Please design the fixed pivot for an aluminium control crank in an aircraft wing. The crank is 8 mm thick with a reamed 10 mm bore, and swings about 14 degrees each way. The pivot stands on a flat steel shelf with an M6 thread in it. The crank's underside must run 2 mm above the shelf. An M6 x 20 bolt with a washer 18 mm across and 1.6 mm thick comes down from above; tightening it must not pinch the crank. The side load reaches 2,090 N when the servo stalls; it acts 16 mm above the shelf, because the rods are bolted on top of the crank. Nobody can oil it once the wing is closed. Two go into each aircraft, 2,400 a year.

The bolt should clamp the post and leave the crank free, so the post is a sleeve slightly taller than the crank. Above its shoulder it rises 8.3 mm for a crank of 8 mm, which leaves 0.3 mm of play under the washer.

It is turned from 42CrMo4 steel bar, quenched and tempered to a yield of at least 750 MPa. Bare steel would gall the dry crank, so the journal and shoulder have a baked molybdenum disulphide film, about 0.01 mm thick. Mean pressure at stall is 2,090 / (9.95 × 8) = 26 MPa, and the movement is slow and small. But the rods pull 10 mm above the crank's middle and tip it, which raises the pressure at the bore's upper rim to about 26 × (1 + 6 × 10 / 8) = 220 MPa.

Brass would cut faster and run against aluminium without a film, but it is too weak for that pull. The pull acts 14 mm above the shoulder, where the hollow journal has a section modulus of 78 mm³: 2,090 × 14 / 78 = 375 MPa, and half-hard C360 yields at about 310 MPa. The steel's 750 MPa covers the bending and some 220 MPa from the bolt's clamping, 595 MPa together.

The journal is turned to 9.93 mm and measures 9.95 mm over its film, 0.05 mm under the bore. The foot is 16 mm across and 1.95 mm high; it sets the crank's height and spreads the bolt's pull on the shelf. A 6.6 mm hole for the bolt leaves a wall of about 1.7 mm. A small chamfer at the top leads the crank on.

CAD program (CadQuery, mm):

```python
"""Pivot post."""

import cadquery as cq

CLEAR = {3: 3.4, 4: 4.5, 5: 5.5, 6: 6.6, 8: 9, 10: 11}
ROD_Z = 152
BALL_W = 12
BELLCRANK_T = 8
BELLCRANK_BORE = 10
SHELF_Z = 136

POST_H = ROD_Z - BALL_W / 2 - BELLCRANK_T - 0.05 - SHELF_Z
PIVOT_PROFILE = [
    (8, 0),
    (8, POST_H),
    (BELLCRANK_BORE / 2 - 0.025, POST_H),
    (BELLCRANK_BORE / 2 - 0.025, POST_H + BELLCRANK_T + 0.1),
    (BELLCRANK_BORE / 2 - 0.225, POST_H + BELLCRANK_T + 0.3),
]
PIVOT_TOP = PIVOT_PROFILE[-1][1]

# 42CrMo4, quenched and tempered; sizes include the dry film on journal and shoulder
post = (
    cq.Workplane("XZ")
    .polyline([(CLEAR[6] / 2, 0), *PIVOT_PROFILE, (CLEAR[6] / 2, PIVOT_TOP)])
    .close()
    .revolve(360, (0, 0, 0), (0, 1, 0))
)

result = post
```
